Two adjustable stops limit the swing of a spindle head, or lock it at any angle. Design the stop. Radii are from the spindle's axis, and axial distances from the middle of the head's T-groove.

- Head: rim radius 46 mm. The groove's mouth is 5.5 mm wide; inside, it is 11 mm wide, from radius 43 down to 36.5 mm.
- Nut in the groove: M5, 15 mm long round the rim, from radius 38 to 43 mm when tight. It drops 1.5 mm when slack and must still follow the stop.
- Screw: M5 x 12, head 8.5 mm across and 5 mm high, turned from outside.
- Sliding pin: 9.97 mm across, parallel to the axis at radius 54.4 mm, coming from behind. Its tip stands 9 mm behind the middle when withdrawn, 5 mm behind when locking the stop, and 1 mm past it when the stop strikes it.
- Load: 6.2 N m, or 114 N at the pin, without slipping.
- The base lies 64 mm below the axis.
- Grit and coolant.
- Two per fixture, 600 a year.

The stop is a curved block, milled from 42CrMo4 and blackened. It spans 36 degrees of the rim, from radius 46 to 56 mm. Its radial end faces meet the pin at radius 54.2 mm, just inside the outer edge, and it passes 8 mm above the base.

It is 16 mm wide, so its rear face lies 8 mm behind the groove's middle. The withdrawn pin clears it by 1 mm, and the locking pin enters by 3 mm.

One notch, 10 mm wide and 7 mm deep, does two jobs: it holds the pin with 0.03 mm of play and sinks the screw's head. The 3 mm left under the head puts the screw's tip at radius 37 mm, 0.5 mm above the groove's floor.

Two lugs, 5.2 mm wide, run in the groove's mouth and reach down to radius 40 mm. The nut sits in the 15.2 mm gap between them and still overlaps them by 1.5 mm when slack.

With friction of 0.1 at rim and nut, the screw must pull 6.2 N m / (0.1 x 89 mm) = 0.7 kN.

CAD program (build123d, mm):

```python
"""Stop dog."""

from math import cos, radians, sin
from build123d import *

M2 = 2
M3 = 3
M4 = 4
M5 = 5
M8 = 8
CLEAR = {M2: 2.4, M3: 3.4, M4: 4.5, M5: 5.5, M8: 9}  # ISO 273 medium
HEAD_D = 92
PIN_D = 10
DOG_R, DOG_W, DOG_ANGLE, NOTCH_W, NOTCH_R = 56, 16, 36, PIN_D, 49
LUG_W, LUG_R, LUG_GAP, LUG_FILLET = 5.2, 40, 15.2, 2.8
FROM_ZERO = (Align.CENTER, Align.CENTER, Align.MIN)


def polar(r, angle):
    return r * cos(radians(angle)), r * sin(radians(angle))


def sector(inner, outer, angle):
    with BuildSketch() as section:
        with BuildLine():
            rim = ThreePointArc(polar(outer, -angle / 2), (outer, 0), polar(outer, angle / 2))
            seat = ThreePointArc(polar(inner, angle / 2), (inner, 0), polar(inner, -angle / 2))
            Line(rim @ 1, seat @ 0)
            Line(seat @ 1, rim @ 0)
        make_face()
    return section.sketch


def lug_outline():
    """The dog with the two lugs that run in the groove and take its nut along."""
    with BuildSketch() as gap:
        Circle(HEAD_D / 2)
        Rectangle(2 * HEAD_D, LUG_GAP, mode=Mode.INTERSECT)
        fillet(gap.edges().filter_by(Axis.X).vertices(), LUG_FILLET)
    with BuildSketch() as outline:
        add(sector(LUG_R, DOG_R, DOG_ANGLE))
        add(gap.sketch, mode=Mode.SUBTRACT)
    return outline.sketch


with BuildPart() as dog:
    extrude(sector(HEAD_D / 2, DOG_R, DOG_ANGLE), DOG_W / 2, both=True)
    extrude(lug_outline(), LUG_W / 2, both=True)
    with Locations(Pos(NOTCH_R, 0) * Rot(0, 90, 0)):
        Box(DOG_W, NOTCH_W, DOG_R, align=FROM_ZERO, mode=Mode.SUBTRACT)
        Hole(CLEAR[M5] / 2)

result = dog.part
```
